- Roof of an outrunner motor's rotating bell: it joins magnet ring, shaft and propeller.
- Datum: motor axis, z = 0 at the motor's mounting face, mm.
- Steel ring, bore 25.7, outside 27.9, from z = 4.5 to 12.5, bonded on.
- Fourteen magnets inside the ring, each 19° of arc and 1.6 thick, with tops at z = 11. They must be evenly spaced when bonded.
- Shaft: seat 5.03 across, with a collar whose upper face is at z = 13.5.
- Propeller hub, 13 across, sits at z = 18 and is clamped by a nut on the shaft.
- Fixed coils reach z = 12.4 and radius 9.9.
- Turns at 20,500 rpm with 0.082 N m; cooling air must leave through it.
- 4,000 a year.

This part sets how true the bell runs, so its spigot and bore are turned in one chucking. It is 6061 aluminium, for low weight at 20,500 rpm.

The spigot is 25.66 mm, a glue fit in the ring, and 1.5 mm high. Below it stand fourteen teeth, 1.5 mm high. The gaps between them are 19.4° wide, so each magnet drops in with about 0.08 mm of play and no spacing jig is needed.

The boss is 4.5 mm thick between collar and propeller. Its 5 mm bore presses on the 5.03 mm shaft. Nut, propeller, boss and collar are squeezed together, so friction at the 12 mm seat drives the propeller.

Six spokes, 4.2 mm wide, carry the ring, with vents between them from radius 8.8 to 11.4 mm. At a radius of 10 mm the torque puts 1.4 N on each spoke. The roof's underside clears the coils by 1.1 mm.

The part in FreeCAD (millimetres):

```python
"""Bell cap."""

from math import radians, tan

import FreeCAD as App
import Part
from FreeCAD import Vector

BELL_D, SEAT_Z, SEAT_D = 27.9, 18, 12
RING_BORE = 25.7
RING_Z = 4.5
RING_H = 8
POLES = 14
MAGNET_ARC = 19
SPIGOT_H, RECESS_D, RECESS_Z = 1.5, 23.6, 13.5
COMB_H, COMB_ARC = 1.5, MAGNET_ARC + 0.4  # teeth under the spigot space the magnets, with 0.08 of play
RIM_Z, RIM_CHAMFER, CONE_Z = 14.8, 0.6, 16.6
SPOKES, SPOKE_W, VENT_R, VENT_CORNER = 6, 4.2, (8.8, 11.4), 1.1
SHAFT_D = 5
GLUE = 0.04
LEAD_IN = 0.3
CAP_Z = RING_Z + RING_H - SPIGOT_H
COMB_Z = CAP_Z - COMB_H

ORIGIN, AXIS = Vector(0, 0, 0), Vector(0, 0, 1)


def turned(profile):
    """A round piece from its half section (radius, height)."""
    points = [Vector(r, 0, z) for r, z in profile]
    return Part.Face(Part.makePolygon(points + points[:1])).revolve(ORIGIN, AXIS, 360)


def cap_vents():
    ring = Part.makeCylinder(VENT_R[1], SEAT_Z).cut(Part.makeCylinder(VENT_R[0], SEAT_Z))
    spoke = Part.makeBox(BELL_D, SPOKE_W, SEAT_Z, Vector(0, -SPOKE_W / 2, 0))
    vents = ring.cut([spoke.rotated(ORIGIN, AXIS, i * 360 / SPOKES) for i in range(SPOKES)])
    return [v.makeFillet(VENT_CORNER, [e for e in v.Edges if e.BoundBox.ZLength > SEAT_Z / 2])
            for v in vents.Solids]


def comb_gaps():
    r, slope = RECESS_D / 2 - 1, tan(radians(COMB_ARC / 2))
    points = [Vector(r, -r * slope, 0), Vector(BELL_D, -BELL_D * slope, 0),
              Vector(BELL_D, BELL_D * slope, 0), Vector(r, r * slope, 0)]
    gap = Part.Face(Part.makePolygon(points + points[:1])).extrude(Vector(0, 0, CAP_Z))
    return [gap.rotated(ORIGIN, AXIS, i * 360 / POLES) for i in range(POLES)]


spigot, bore, c, rim = (RING_BORE - GLUE) / 2, SHAFT_D / 2, LEAD_IN, CAP_Z + SPIGOT_H
cap = turned([(RECESS_D / 2, COMB_Z), (spigot - c, COMB_Z), (spigot, COMB_Z + c), (spigot, rim), (BELL_D / 2, rim), (BELL_D / 2, RIM_Z - RIM_CHAMFER),
              (BELL_D / 2 - RIM_CHAMFER, RIM_Z), (SEAT_D / 2, CONE_Z), (SEAT_D / 2, SEAT_Z - c), (SEAT_D / 2 - c, SEAT_Z), (bore, SEAT_Z),
              (bore, RECESS_Z + c), (bore + c, RECESS_Z), (RECESS_D / 2, RECESS_Z)])
cap = cap.cut(cap_vents())
cap = cap.cut(comb_gaps())

result = cap
Part.show(result)
```
